- Job: keep a motor winding's wire off the steel of one stator slot.
- Slot, measured from the shaft axis: 6.0 wide at radius 20.1 and 11.5 wide at radius 30.4, with straight sides and 0.5 corner radii. It opens to the bore through a mouth 2.4 wide, centred on the slot.
- The steel is 73.5 long. An end former 2 thick, with the same slot, lies on each end.
- A winding needle passes through the mouth, whose full width must stay open. Afterwards a flat strip closes the mouth from inside and needs something to lap.
- Supply 200 V three-phase; about 125 °C at the winding.
- It slides in from one end before winding, and the wire then traps it.
- Twelve a motor, 60,000 a year.

The liner must insulate every wall of the slot and cost little copper space. Polyester film with aramid faces, class F, suits 125 °C. At 0.25 mm it takes about a tenth of the slot's section.

It is one strip, die-cut and creased hot over a form to the slot's own outline, so it springs against the walls and needs no glue. The two edges fold in behind the tooth tips as lips about 1.8 wide. They end flush with the 2.4 mouth: the needle keeps its full opening, and the closing strip has a lip to lap on each side.

The length is 73.5 + 2 × 2 = 77.5 mm. The film thus runs through both end formers and covers 2 mm beyond the steel at each end, where wire turns out of the slot.

The model, in CadQuery:

```python
"""Slot liner. Its lips end flush with the pole shoes, and leave the slot's mouth to the needle."""

import math
import cadquery as cq

SLOTS = 12
SHEETS = 210
SHEET = 0.35
STACK = SHEETS * SHEET
TOOTH, SHOE_BACK, SLOT_FLOOR, SLOT_MOUTH, SLOT_ROUND = 4.6, 20.1, 30.4, 2.4, 0.5
HALF_SLOT = 180 / SLOTS
LINER = 0.25
FORMER_BASE = 2


def taper(length, angle):
    return length * math.tan(math.radians(angle))


def slot_corner(x, side):
    """A point on the side of a tooth, in the frame of the slot between two teeth."""
    return (x, side * (taper(x, HALF_SLOT) - TOOTH / 2 / math.cos(math.radians(HALF_SLOT))))


SLOT_WALLS = [slot_corner(SHOE_BACK, 1), slot_corner(SLOT_FLOOR, 1), slot_corner(SLOT_FLOOR, -1), slot_corner(SHOE_BACK, -1)]
LINER_LENGTH = STACK + 2 * FORMER_BASE

mouth = (
    cq.Workplane("XY")
    .center(SHOE_BACK, 0)
    .rect(4 * LINER, SLOT_MOUTH)
    .extrude(LINER_LENGTH)
)

liner = (
    cq.Workplane("XY")
    .polyline(SLOT_WALLS)
    .close()
    .extrude(LINER_LENGTH)
    .edges("|Z")
    .fillet(SLOT_ROUND)
    .faces("<Z or >Z")
    .shell(-LINER)
    .cut(mouth)
)

result = liner
```
